The cast bed of a band saw stands on two pads on a welded steel deck. This is the right one; 400 are needed a year.

Datum: the deck's top, on the bed's centre line at its right end. The bed's foot reaches 103 mm to the left from there and 64 mm to each side. Its underside must sit 12 mm above the deck. Two M12 bolts come up through the deck into the bed, 38 mm from the end and 53 mm to each side of the centre line.

The bed's other foot is bolted down 385 mm further left. The bed carries the saw's columns, so bolting it down must not twist it. Welding will have warped the deck before the bed arrives.

In the worst case, head, vise and bar all bear on this foot with about 5.2 kN. Coolant runs round it.

The bed needs a flat seat 12 mm above a deck that welding has warped. The pad is therefore a block of S235 that is welded to the deck first and machined afterwards.

It is laser cut from 15 mm plate, 83 x 134 mm. The 3 mm above the finished height are milled off on the welded base, in one plane with the other pad. If the pads were finished before welding, the bolts would pull the bed down onto two uneven seats and twist it.

The pad reaches 3 mm past the bed's foot on each side, so the foot's outer walls stand on steel. The block is solid and passes the load straight down to the deck.

Two 13.5 mm holes let the M12 bolts through with 1.5 mm of play. About 7 mm of steel remains between each hole and the pad's nearest edge. The sides are painted with the base, and the seat stays bare.

The model, in OpenSCAD:

```openscad
// Right pad. z = 0 is the deck's top and y = 0 the bed's centre line; the brief's datum, the bed's right end, lies at x = 283.

$fn = 96;

DECK_Z = 425;
TABLE_Z = 587;
BED_H = 150;
BED_W = 134;
BED_X1 = 283;
BED_BOLTS = [for (x = [-140, 245], y = [-53, 53]) [x, y]];

x0 = 200;
x1 = BED_X1;

high = TABLE_Z - BED_H - DECK_Z;
eps = 0.01;

module holes(d, places, depth) {
    for (p = places)
        translate([p[0], p[1], -eps])
            cylinder(d = d, h = depth + 2 * eps);
}

difference() {
    translate([x0, -BED_W / 2, 0])
        cube([x1 - x0, BED_W, high]);
    holes(13.5, [for (p = BED_BOLTS) if (x0 < p[0] && p[0] < x1) p], high);
}
```
